- Carries a crate's end stop in front of an upright, 40 mm square tube that swings aside to let a stack out.
- Datum: the tube's centre line; x is the crates' direction of travel.
- The stop is a steel shoe, 80 mm wide, whose back is at x -115 and whose middle lies 118 mm to one side. Two flat ribs join it to this part at x -101 to -41, one 205 mm above the other. The shoe's face runs from 115 mm below the lower rib to 50 mm above the upper one, and a crate may push anywhere on it.
- The tube may be drilled through along x to suit. Behind it there is free room, and a small gusset reaches 31 mm back from its rear face.
- Worst push on the shoe: 200 N along x.
- Birds' crates pass close by, so no sharp ends.
- Hosed daily. 30 a year.

A push on the shoe's middle acts 118 mm to the side, so it bends the carrier with 200 x 118 = 23.6 N m. Two legs, one per rib, carry it, but not evenly: a push at the shoe's lower end, 115 mm below the lower rib, loads that rib with 200 x (205 + 115) / 205 = 312 N. If a crate comes in askew and pushes at the shoe's far edge, 118 + 40 = 158 mm out, that bends the rib's leg with up to 312 x 158 = 49.3 N m. In 14 mm round bar each leg has a modulus of 269 mm³, so the lower one sees up to 183 MPa. 304 yields at 190 MPa or more, so it holds, but with only 4% to spare.

Both legs are the ends of a single U in 304, bent from one bar. It is pushed through two holes in the tube from behind and welded there. The closed back sets the 205 mm between the legs, so the ribs need no fixture for their height.

The legs end at x -107, 8 mm short of the shoe, and past both ribs. The back lies at x 60, which leaves 33 mm behind the tube for the gusset.

The bends have a 21 mm centre-line radius, so the inside radius equals the bar's diameter and it bends cold. The ends are chamfered 2 mm, which eases them through the holes and leaves no sharp edge.

The part in build123d (millimetres):

```python
"""Stop bow.

The origin is the middle of the lower leg's end, 107 before the tube's centre line, and y is up.
BOW_TIP_X, BOW_BACK_X and BOW_ZS count from the machine's origin, where the tube's centre line is at x 495.
"""

from build123d import *

BOW_D, BOW_TIP_X, BOW_BACK_X, BOW_ZS, BOW_BEND_R = 14, 388, 555, (425, 630), 21


def bow(d, width, out, radius, edge=0):
    """A U of round bar: both ends on x = 0, its back so far out along x, its legs along y = 0 and y = width."""
    with BuildPart() as bar:
        with BuildLine():
            FilletPolyline((0, 0), (out, 0), (out, width), (0, width), radius=radius)
        with BuildSketch(Plane.YZ):
            Circle(d / 2)
        sweep()
        if edge:
            chamfer(bar.faces().filter_by(GeomType.PLANE).edges(), edge)
    return bar.part


STOP_BOW = (BOW_D, BOW_ZS[1] - BOW_ZS[0], BOW_BACK_X - BOW_TIP_X, BOW_BEND_R, 2)

result = bow(*STOP_BOW)
```
